This small pulley drives the forearm roll of a robot arm from a 100 W servo motor. The belt is HTD with 3 mm pitch, 9 mm wide and 234 mm long. It runs to a 50-tooth pulley with its axis 54.8 mm away.

All heights are from the motor's flange face. The shaft is 8 mm in diameter and ends at 17 mm, with a flat 0.5 mm deep from 5 mm upward. A mounting plate fills the first 4 mm, and the belt's middle is at 11.5 mm. The large pulley has a flange on the side away from the motor only. The motor turns at up to 6,000 rpm and gives 0.9 N m at its peak, often reversing. 300 pulleys are needed a year, and each must be removable with a hex key.

Belt length and centre distance fix the tooth count. With 50 teeth on the far pulley, 234 mm of belt at 54.8 mm centres leaves 32 here. The peak belt pull is 0.9 / 0.01528 = 59 N.

Height is tight, with 13 mm between plate and shaft end. The toothed face is 10 mm, 1 mm more than the belt. A 1 mm flange goes on the motor's side, where the other pulley gives no guard. The part then reaches from 5.5 to 16.5 mm, clear of the plate by 1.5 mm and within the shaft.

There is no height for a hub, so two M3 set screws go in through the teeth, each down a groove and 90° apart. One bears on the flat, where peak torque makes 0.9 / 0.0035 = 257 N. The bore is H7.

6061-T6 bar is turned, toothed on the mill, cross-drilled and anodised against belt wear.

The model, in build123d:

```python
"""J4 motor pulley. z = 0 is the belt's middle, 11.5 mm over the motor's flange face; the pulley's flange lies below, toward the motor."""

from math import cos, pi, radians, sin, sqrt
from types import SimpleNamespace as Sizes
from build123d import *

MOTOR_100 = Sizes(watts=100, torque=0.32, frame=40, corner=27, flange=5, pilot_d=30, circle=46, screw=4, screws=2, shaft_d=8, shaft=17, stator=58, brake=22, encoder=18, rotor_d=19, grams=(320, 100, 200, 50))
HTD_3M = Sizes(name="3M", pitch=3, line=0.38, depth=1.2, groove=0.95, tip=0.25, back=1.2, flange=1, guard=1.8, set_screw=(3, 4), mouth=3)


def belt_stage(profile, teeth, length, belt, face, motor, stand, bore, hub=0):
    """A motor's belt stage: teeth of the motor's pulley and the driven one, the belt's length and width, the pulleys' face, the belt's middle over the motor's flange, the driven pulley's bore and the length of its clamp hub."""
    small, large = (n * profile.pitch / pi for n in teeth)
    spans = length - pi * (small + large) / 2
    centres = (spans + sqrt(spans**2 - 2 * (large - small) ** 2)) / 4
    return Sizes(profile=profile, teeth=teeth, length=length, belt=belt, face=face, motor=motor, stand=stand, bore=bore, hub=hub, centres=centres)


J4_STAGE = belt_stage(HTD_3M, (32, 50), 234, 9, 10, MOTOR_100, 11.5, 28, hub=9.5)
CLAMP = Sizes(d=46, slit=1, screw_at=18.3, seat=5, notch=6)  # the slit hub of the driven pulley; the motor's pulley has none


def polar(r, angle):
    return r * cos(radians(angle)), r * sin(radians(angle))


CUT = Mode.SUBTRACT
PLAN = Plane.XY  # x, y; levels are z


def outline(points, radius=0):
    """A polygon, with all corners rounded if a radius is given."""
    with BuildSketch() as sketch:
        with BuildLine():
            Polyline(*points, close=True)
        make_face()
        if radius:
            fillet(sketch.vertices(), radius)
    return sketch.sketch


def prism(sketch, plane, start, end, mode=Mode.ADD):
    """Extrudes a sketch between two levels of a plane."""
    extrude(plane.offset(start) * sketch, end - start, dir=plane.z_dir, mode=mode)


def rounds(plane, spots, d, start, end, mode=Mode.ADD):
    """A round boss at each spot, between two levels of a plane."""
    with Locations(*[plane * Pos(*spot, (start + end) / 2) for spot in spots]):
        Cylinder(d / 2, abs(end - start), mode=mode)


def holes(plane, spots, d, start, end):
    """A hole at each spot; a tapped one is drawn at its major diameter."""
    rounds(plane, spots, d, start, end, CUT)


def turned(profile, plane=PLAN, mode=Mode.ADD, radius=0):
    """Revolves a profile of (radius, level) about a plane's normal; a cast one has its corners rounded."""
    section = outline(profile)
    if radius:
        section = section.face().fillet_2d(radius, [corner for corner in section.vertices() if corner.X > 0.1])
    revolve(Plane(plane.origin, plane.x_dir, -plane.y_dir) * section, Axis(plane.origin, plane.z_dir), mode=mode)


ORIGIN = [(0, 0)]


def tip_radius(stage, k):
    """Of the motor's pulley (k = 0) or the driven one (k = 1)."""
    return round(stage.teeth[k] * stage.profile.pitch / (2 * pi) - stage.profile.line, 2)


def pulley_bore(stage, k):
    return stage.bore if k else stage.motor.shaft_d


def pulley_hub(stage, k):
    return stage.hub if k else 0


def set_screw_planes(stage, k):
    """Two radial holes, each down a groove: the first meets the shaft's flat, the second lies about a quarter turn on. A pulley with a clamp hub has none."""
    angle = -360 / stage.teeth[k] * round(stage.teeth[k] / 4 + 0.3)
    return [Plane((0, 0, 0), (0, 0, 1), (*polar(1, a), 0)) for a in (0, angle) if not pulley_hub(stage, k)]


def tooth_outline(stage, k):
    """HTD: round roots, and flanks that open out into rounded tips."""
    p, r = stage.profile, tip_radius(stage, k)
    with BuildSketch() as sketch:
        Circle(r)
        with PolarLocations(r - p.depth + p.groove, stage.teeth[k]):
            Circle(p.groove, mode=CUT)
        fillet(sketch.vertices(), p.tip)
    return sketch.sketch


stage = J4_STAGE
k = 0

p, r, bore = stage.profile, tip_radius(stage, k), pulley_bore(stage, k) / 2
top, low, c, screw = stage.face / 2, -stage.face / 2 - stage.profile.flange, 0.3, stage.profile.set_screw[0]
end = low - pulley_hub(stage, k)
with BuildPart() as part:
    rounds(PLAN, ORIGIN, 2 * (r + p.guard), low, -top)
    prism(tooth_outline(stage, k), PLAN, -top, top)
    if pulley_hub(stage, k):
        turned([(0, end), (CLAMP.d / 2 - c, end), (CLAMP.d / 2, end + c), (CLAMP.d / 2, low), (0, low)])
    turned([(0, end), (bore + c, end), (bore, end + c), (bore, top - c), (bore + c, top), (0, top)], PLAN.rotated((0, 0, 90)), CUT)
    for plane in set_screw_planes(stage, k):
        holes(plane, ORIGIN, screw, bore / 2, r + 1)
        if r - bore > 3 * screw:
            holes(plane, ORIGIN, p.mouth, bore + 2 * screw, r + 1)

result = part.part
```
